A 200 g spinning lidar needs a plate that tilts forward out of the way and returns to level. Datum: middle of the tilt axis, y to the rear, z up, in mm. Two posts stand 80 apart; an M3 screw through each clamps a 4 mm sleeve against the plate, 39.25 from the middle. The lidar, 72.3 across, sits 3.5 above the axis and is centred 26.5 behind it. Its three M3 lugs lie on a 39 mm radius, one straight to the rear.

At level the plate lies on a steel screw head, 12 across, at (7, 45) and 0.5 below the axis, held by a 12 x 3 magnet that pulls about 20 N. Swung 65 degrees forward, it must stop on a buffer 10 wide, which lies 1 to 3.5 behind the axis with its top 4.5 below. A rail may push the lidar with 18 N, up to 47.5 above the axis. Make one a year, for indoor use.

The seat and the screw head leave exactly 4 mm between them, so the plate is 4 mm thick. It is PETG, printed on its top face, which gives the lidar a flat seat and lets the bosses rise without support.

It is 79.5 mm wide, for 0.25 mm of play at each post. The rear edge follows the lidar's round base. The rear lug's insert would break through that edge, so a small tab carries it.

Half-round bosses, 10 mm long, thicken the plate at the axis for the pivot inserts. Each insert is sunk 0.5 mm, so that the sleeve sits in a shallow socket and stays centred.

The magnet is glued in a 12.2 mm pocket, flush with the underside, 45 mm from the axis. It resists 0.9 N m, against 18 N x 47.5 mm = 0.86 N m from a rail behind. That is close, so the pull needs a test. A 10 mm wide keel under the middle meets the buffer at 65 degrees.

CAD program (CadQuery, mm):

```python
"""Lidar plate. Origin: the middle of the tilt axis."""

import math
import cadquery as cq

INSERT_D, INSERT_L, INSERT_RELIEF = 4.0, 4.0, 3.2  # M3 heat-set insert
SLEEVE_PILOT = 0.5
TRAY = 196
LIP_T = 1.6
POCKET_T = 12.7
BACK_T = 2
CAM_BACK_Y = -TRAY / 2 + LIP_T + POCKET_T
POST = 7
POST_GAP = 80
POST_Y = CAM_BACK_Y + BACK_T + 0.2
PIVOT_END_PLAY = 0.25
PLATE_T = 4
PLATE_W = POST_GAP - 2 * PIVOT_END_PLAY
PIVOT_Y = POST_Y + POST / 2
PLATE_FRONT, PLATE_NOSE = 4.5, 12  # ahead of the pivot
PIVOT_BOSS_L = 10
LIDAR_SET_BACK = 26.5  # behind the pivot
LUG_R = 39
LUG_D = 9
LUG_ANGLES = (-150, -30, 90)
LEVEL_AT = (7, -33)
MAGNET_D, MAGNET_H, MAGNET_PLAY = 12, 3, 0.2
TILT_OPEN = 65
KEEL_W = 10
KEEL_L = 8
BUFFER_Y = 1


def shifted(points, by):
    return [(x + by[0], y + by[1]) for x, y in points]


LUGS = [(LUG_R * math.cos(math.radians(a)), LUG_R * math.sin(math.radians(a))) for a in LUG_ANGLES]


def round_bar(d, z0, z1, at=((0, 0),)):
    """Upright cylinders from z0 to z1."""
    return cq.Workplane("XY", origin=(0, 0, z0)).pushPoints(at).circle(d / 2).extrude(z1 - z0)


half, top, lugs = PLATE_W / 2, POST / 2, shifted(LUGS, (0, LIDAR_SET_BACK))
under = top - PLATE_T
c, s = math.cos(math.radians(TILT_OPEN)), math.sin(math.radians(TILT_OPEN))
tip, root = ((BUFFER_Y * c + z * s, z * c - BUFFER_Y * s) for z in (-KEEL_L, POST / 2))

plate = (
    cq.Workplane("XY", origin=(0, 0, under))
    .moveTo(-half, LIDAR_SET_BACK)
    .lineTo(-half, -PLATE_FRONT)
    .lineTo(0, -PLATE_NOSE)
    .lineTo(half, -PLATE_FRONT)
    .lineTo(half, LIDAR_SET_BACK)
    .threePointArc((0, LIDAR_SET_BACK + half), (-half, LIDAR_SET_BACK))
    .close()
    .extrude(PLATE_T)
)
plate = plate.union(round_bar(LUG_D + 1, under, top, lugs[-1:]))  # tab under the rear lug

# Bosses for the pivot inserts
for side in (-1, 1):
    end = cq.Workplane("YZ", origin=(side * half, 0, 0))
    plate = plate.union(
        end.moveTo(-POST / 2, 0)
        .threePointArc((0, -POST / 2), (POST / 2, 0))
        .close()
        .extrude(-side * PIVOT_BOSS_L)
    )
    for d, depth in ((INSERT_D, SLEEVE_PILOT + INSERT_L), (INSERT_RELIEF, PIVOT_BOSS_L - 3)):
        plate = plate.cut(
            cq.Workplane("YZ", origin=(side * half, 0, 0)).circle(d / 2).extrude(-side * depth)
        )
plate = plate.cut(round_bar(INSERT_D, under, top, lugs))

# Keel and the magnet's pocket
keel = (
    cq.Workplane("YZ")
    .moveTo(tip[0] - 2, under)
    .lineTo(*tip)
    .lineTo(*root)
    .close()
    .extrude(KEEL_W / 2, both=True)
)
plate = plate.union(keel).cut(
    round_bar(MAGNET_D + MAGNET_PLAY, under, under + MAGNET_H, shifted([LEVEL_AT], (0, -PIVOT_Y)))
)

result = plate
```
